A pen holder is to be mounted on a robot's standard tool face. This part joins the two.

Datum: the middle of the tool face; sizes in mm.
- Robot side: a recess 31.5 H7, 6 deep; four M6 threads on a 50 circle at 45°, 135°, 225° and 315°; a 6 H7 dowel hole on that circle at 0°. The pen must return to the same angle after removal.
- Pen side: a flat bracket, 4 thick, and on it the holder's foot, 76 × 50. Four M5 screws pass through both at (±30, ±17).
- A sensor hangs 54 back from the bracket toward the wrist, its near side 56 from the tool face's axis. It may end at most 20 behind the tool face.
- Load: a knock of 100 N at the pen's tip, about 200 beyond the bracket.
- It should weigh well under 1 kg.
- 1,500 a year.

The sensor sets the height. At 38 mm, it ends 54 − 38 = 16 mm behind the tool face, inside the limit.

The rest is a round disc, turned from 6061 bar. At 88 mm across it leaves 7 mm of rim outside the holder's M5 threads, clears the sensor by 56 − 44 = 12 mm, and weighs about 0.6 kg. The threads are 13 mm deep, since aluminium needs more length than steel.

The M6 heads are sunk 27 mm, to 11 mm above the tool face. Short screws then do, and the top stays flat for the bracket. The knock gives 100 × 0.234 ≈ 23 N m at the tool face, little for four M6.

A 5 mm spigot, 0.04 mm under size, centres the adapter in the recess. The angle comes from a diamond pin pressed into a reamed hole of 5.96 mm. It bears in one direction only, so it doesn't fight the spigot. A 20 mm bore runs through the middle.

The bracket covers the M6 heads, so the holder must come off first, and its M5 screws alone, in 5.5 mm holes, would let it turn by up to 0.4° either way when it goes back. So the top has two reamed holes of 5.96 mm, 12 mm deep: at (−30, 0) for a round locating pin, and at (24, 0) for a diamond one, which bears across the line between them. Both pins are 6 × 20 and half sunk; they reach through the bracket and slide 10 − 4 = 6 mm into the holder's foot. With at most 0.1 mm of play, each lets the foot shift 0.05 mm to either side, so over 54 mm it turns by no more than 0.1 / 54 rad ≈ 0.1° either way. The unequal distances from the middle keep the holder from going on half a turn round.

The bracket's designer is asked for two 7 mm holes at these places, and the holder's designer for two 6 H7 holes, 8 mm deep, in the foot.

CAD program (build123d, mm):

```python
"""Tool adapter."""

import math
from collections import namedtuple
from build123d import *

X, Y, Z = Vector(1, 0, 0), Vector(0, 1, 0), Vector(0, 0, 1)
LEAD = 0.5
FIT = 0.04  # comes off a spigot or shaft that slides into an H7 bore
PITCH = {3: 0.5, 4: 0.7, 5: 0.8, 6: 1, 8: 1.25, 10: 1.5, 12: 1.75, 16: 2}
TAP_DRILL = {3: 2.5, 4: 3.3, 5: 4.2, 6: 5, 8: 6.8, 10: 8.5, 12: 10.2, 16: 14}
CLEARANCE = {3: 3.4, 4: 4.5, 5: 5.5, 6: 6.6, 8: 9, 10: 11, 12: 13.5, 16: 18}
COUNTERBORE = {3: 6.5, 4: 8, 5: 10, 6: 11, 8: 15, 10: 18, 12: 20, 16: 34}
POINT = 140  # drill point
DOWEL = (6, 12)
DIAMOND_GRIP = 0.04  # comes off the hole for its shank in aluminium, which opens when it is warm
Holes = namedtuple("Holes", "at d depth through tap thread sink ream pitch cone", defaults=(False, 0, 0, None, False, 0, 0))
Turned = namedtuple("Turned", "start outside inside grooves edge", defaults=((), (), LEAD))


def facing(point, way):
    """A plane at a point with its normal along "way"; its x is the piece's x, or its y if the normal lies along x."""
    way = Vector(way).normalized()
    across = Y if abs(way.Y) < 0.5 and abs(way.X) > 0.5 else X
    return Plane(tuple(Vector(point)), x_dir=across, z_dir=way)


def spots(plane, points):
    return [Plane(plane.from_local_coords(p), x_dir=plane.x_dir, z_dir=plane.z_dir) for p in points]


def polar(radius, angle, centre=(0, 0)):
    return centre[0] + radius * math.cos(math.radians(angle)), centre[1] + radius * math.sin(math.radians(angle))


def circle_of(plane, pcd, count, start=None):
    """Evenly spaced planes on a bolt circle, half a step off the x axis unless "start" says otherwise."""
    start = 180 / count if start is None else start
    return spots(plane, [polar(pcd / 2, start + 360 * k / count) for k in range(count)])


def tapped(at, size, thread, through=False):
    return Holes(at, TAP_DRILL[size], thread + (0 if through else 3 * PITCH[size]), through, size, thread)


def clearing(at, size, depth, sink=0):
    return Holes(at, CLEARANCE[size], depth, True, sink=(COUNTERBORE[size], sink) if sink else None)


def spun(points):
    """The solid of a half section (r, z) about z; a third number rounds that corner."""
    with BuildPart() as solid:
        with BuildSketch(Plane.XZ) as section:
            Polygon(*[p[:2] for p in points], align=None)
            for r, z, radius in (p for p in points if len(p) > 2):
                fillet(section.vertices().sort_by_distance((r, z, 0))[0], radius)
        revolve(axis=Axis.Z)
    return solid.part


def drill(*patterns):
    """Cuts patterns of holes in the part that is being built; threads are plain, at their major diameter."""
    for h in patterns:
        r, mouth = h.d / 2, (h.tap or h.d) / 2
        end = h.depth + (0.5 if h.through else 0)
        wall = [(0, -end - (0 if h.through else r / math.tan(math.radians(POINT / 2)))), (r, -end)]
        if h.tap:
            wall = [wall[0], (mouth, -end)] if h.through else [*wall, (r, -h.thread), (mouth, -h.thread)]
        top = [(mouth, 0), (h.sink[0] / 2, 0), (h.sink[0] / 2, h.sink[1]), (0, h.sink[1])] if h.sink else [(mouth, 0.5), (0, 0.5)]
        if h.cone:
            top = [(r, r - h.cone / 2), (h.cone / 2 + 0.5, 0.5), (0, 0.5)]
        tool = spun(wall + top)
        add([p * tool for p in h.at], mode=Mode.SUBTRACT)


def half_section(t):
    """The half section of a turned piece, grooves apart: up the outside and down the inside, outer corners broken."""
    def steps(run):
        heights = [t.start, *(z for _, z in run)]
        return [p for (d, z), low in zip(run, heights) for p in ((d / 2, low), (d / 2, z))]

    points = steps(t.outside) + steps(t.inside or [(0, t.outside[-1][1])])[::-1]
    points = [p for k, p in enumerate(points) if p[0] or points[k - 1][0] or points[(k + 1) % len(points)][0]]
    out = []
    for a, b, c in zip(points[-1:] + points, points, points[1:] + points[:1]):
        back, on = Vector(a) - Vector(b), Vector(c) - Vector(b)
        edge = min(t.edge, back.length / 2.5, on.length / 2.5)
        if b[0] and on.cross(back).Z > 0:
            out += [tuple(Vector(b) + way.normalized() * edge)[:2] for way in (back, on)]
        else:
            out.append(b)
    return out


def turn(t):
    """Adds a turned body to the part that is being built."""
    add(spun(half_section(t)))
    for d, low, high in t.grooves:
        add(spun([(d / 2, low), (d / 2 + 20, low), (d / 2 + 20, high), (d / 2, high)]), mode=Mode.SUBTRACT)


TOOL_RECESS = (31.5, 6)
TOOL_PCD = 50
ADAPTER_H = 38
HOLDER_SPOTS = [(u, v) for u in (-30, 30) for v in (-17, 17)]
HOLDER_PIN, HOLDER_PIN_SPOTS = (6, 20), [(-30, 0), (24, 0)]  # a round and a diamond pin, half sunk; uneven, so that the holder goes on one way only
ADAPTER = Turned(1 - TOOL_RECESS[1], [(TOOL_RECESS[0] - FIT, 0), (88, ADAPTER_H)], [(20, ADAPTER_H)])
ADAPTER_HOLES = [
    clearing(circle_of(Plane.XY.offset(11), TOOL_PCD, 4), 6, 11, ADAPTER_H - 10),
    tapped(spots(Plane.XY.offset(ADAPTER_H), HOLDER_SPOTS), 5, 13),
    Holes(circle_of(facing((0, 0, 0), -Z), TOOL_PCD, 1, 0), DOWEL[0] - DIAMOND_GRIP, 8, ream=True),
    Holes(spots(Plane.XY.offset(ADAPTER_H), HOLDER_PIN_SPOTS), HOLDER_PIN[0] - DIAMOND_GRIP, HOLDER_PIN[1] / 2 + 2, ream=True),
]

with BuildPart() as adapter:
    turn(ADAPTER)
    drill(*ADAPTER_HOLES)

result = adapter.part
```
